At 3,000 rpm this input shaft drives two gear discs round on circles of 0.5 mm radius, half a turn apart. z = 0 is its motor end.

- A 5 mm motor shaft, round or flatted, enters and ends anywhere from z = 7.7 to 22.7. It brings 1 N m.
- A clamp collar of 6.5 mm bore closes on z = 0 to 4.5.
- Needle bearings for 8 mm, running straight on the shaft: z = 4.8 to 14.8 and 28.1 to 38.1.
- Discs with 16 mm bores on loose 3 x 6 mm rollers: z = 14.95 to 20.95 and 21.35 to 27.35, up to 1,120 N each.
- Between them, a plate of 11.6 mm bore that must pass over the shaft.
- An axial stop ring, 8 x 14 mm, at z = 27.4.

Clear space ends at z = 38.9. Grease round the discs must not reach the motor. Build quantity is 1,000 a year.

Rollers and needles run on this shaft, so its surface must be hard, while the clamped end must flex. 16MnCr5 does both: it is case hardened everywhere but the hub. The shaft is turned on three centres and ground.

The cams are 9.998 mm, which is the 16 mm bore less two rollers and 0.002 mm of play. Together they sweep 11 mm, so the plate passes. Journals of 7.995 mm slide into the needle bearings. Narrow necks beside the cams let the grinding wheel run out.

The motor bore is 5.01 mm and blind, which keeps grease in. At 23.5 mm deep it ends 0.8 mm beyond the longest motor shaft. The thinnest hardened wall, at the rear neck, is 1.2 mm. The hub is 6.49 mm outside, and two crossed slits 0.5 mm wide split it into four fingers with 0.74 mm walls.

CAD program (OpenSCAD, mm):

```openscad
// Eccentric shaft. The input: a slit hub for the clamp, and two opposed cams between two journals.

$fn = 96;
eps = 0.01;

EDGE = 0.2;
LEAD_IN = 0.3;
DRILL_POINT = 140;
SIZE_CLASS = 0.002;  // pins and rollers are sorted in these steps, and each set takes the largest that turn freely
JOURNAL_PLAY = 0.005;  // h5 journals: the eccentric shaft slides into its bearings
CLAMP_PLAY = 0.01;  // motor shaft in hub, and hub in collar, before the screw is drawn
ECCENTRICITY = 0.5;
DISC_T = 6;
DISC_BORE = 16;
ROLLER_D = 3;
CAM_D = DISC_BORE - 2 * ROLLER_D - SIZE_CLASS;
PLATE_T = 0.3;
STACK_GAP = 0.05;  // at each face of a disc
STACK_H = 2 * DISC_T + PLATE_T + 4 * STACK_GAP;
INPUT_D = 8;
NEEDLE_W = 10;
INPUT_JOURNAL = INPUT_D - JOURNAL_PLAY;
NEEDLE_SUNK = 0.1;  // the rear cup lies under the flange's thrust face
FRONT_AT = 0.7;  // the needle bearing lies this deep in the flange
MOTOR_SHAFT_D = 5;
MOTOR_BORE = MOTOR_SHAFT_D + CLAMP_PLAY;
MOTOR_BORE_L = 23.5;
COLLAR_BORE = 6.5;
COLLAR_T = 4.5;
HUB_D = COLLAR_BORE - CLAMP_PLAY;
HUB_SLIT_W = 0.5;
COLLAR_GAP = 0.3;
NECK_D = 7.4;  // wheel run-out at each end of a cam
MID_NECK_D = 8.6;
NECK_W = 0.6;
INPUT_Z = 2.3;  // clears the motor's pilot
REAR_Z = INPUT_Z + COLLAR_T + COLLAR_GAP;
STACK_Z = REAR_Z + NEEDLE_W + NEEDLE_SUNK;
PLATE_Z = STACK_Z + DISC_T + 2 * STACK_GAP;
DISC_ZS = [STACK_Z + STACK_GAP, PLATE_Z + PLATE_T + STACK_GAP];
CARRIER_Z = STACK_Z + STACK_H;
POCKET_H = FRONT_AT + NEEDLE_W;
CAMS_AT = DISC_ZS[0] - INPUT_Z;
CAMS_TOP = DISC_ZS[1] + DISC_T - INPUT_Z;
NECK_AT = PLATE_Z + (PLATE_T - NECK_W) / 2 - INPUT_Z;
INPUT_L = CARRIER_Z + POCKET_H - INPUT_Z;

// Length of a drill's point.
function point_length(d) = d / 2 / tan(DRILL_POINT / 2);

// A cam from z = 0, with its chamfered rim at the bottom.
module cam(h) {
    r = CAM_D / 2;
    rotate_extrude()
        polygon([[0, 0], [r - EDGE, 0], [r, EDGE], [r, h], [0, h]]);
}

// Hub, journals and necks; the middle neck runs into both cams.
module core() {
    hub = HUB_D / 2;
    journal = INPUT_JOURNAL / 2;
    neck = NECK_D / 2;
    mid_neck = MID_NECK_D / 2;
    rotate_extrude()
        polygon([
            [0, 0],
            [hub - EDGE, 0], [hub, EDGE], [hub, COLLAR_T],
            [journal - LEAD_IN, COLLAR_T], [journal, COLLAR_T + LEAD_IN], [journal, CAMS_AT - NECK_W],
            [neck, CAMS_AT - NECK_W], [neck, NECK_AT - NECK_W],
            [mid_neck, NECK_AT - NECK_W], [mid_neck, NECK_AT + 2 * NECK_W],
            [neck, NECK_AT + 2 * NECK_W], [neck, CAMS_TOP + NECK_W],
            [journal, CAMS_TOP + NECK_W], [journal, INPUT_L - LEAD_IN], [journal - LEAD_IN, INPUT_L],
            [0, INPUT_L],
        ]);
}

// The room of the motor shaft's hole, which ends in the drill's point.
module motor_bore() {
    r = MOTOR_BORE / 2;
    rotate_extrude()
        polygon([
            [0, -eps], [r + LEAD_IN + eps, -eps], [r, LEAD_IN],
            [r, MOTOR_BORE_L], [0, MOTOR_BORE_L + point_length(MOTOR_BORE)],
        ]);
}

module hub_slits() {
    translate([0, 0, COLLAR_T])
        mirror([0, 0, 1])
            linear_extrude(COLLAR_T + eps) {
                square([INPUT_D, HUB_SLIT_W], center = true);
                square([HUB_SLIT_W, INPUT_D], center = true);
            }
}

difference() {
    union() {
        translate([ECCENTRICITY, 0, CAMS_AT])
            cam(NECK_AT - CAMS_AT);
        translate([-ECCENTRICITY, 0, CAMS_TOP])
            mirror([0, 0, 1])
                cam(CAMS_TOP - NECK_AT - NECK_W);
        core();
    }
    // Bore for the motor shaft, blind so that no grease passes
    motor_bore();
    hub_slits();
}
```
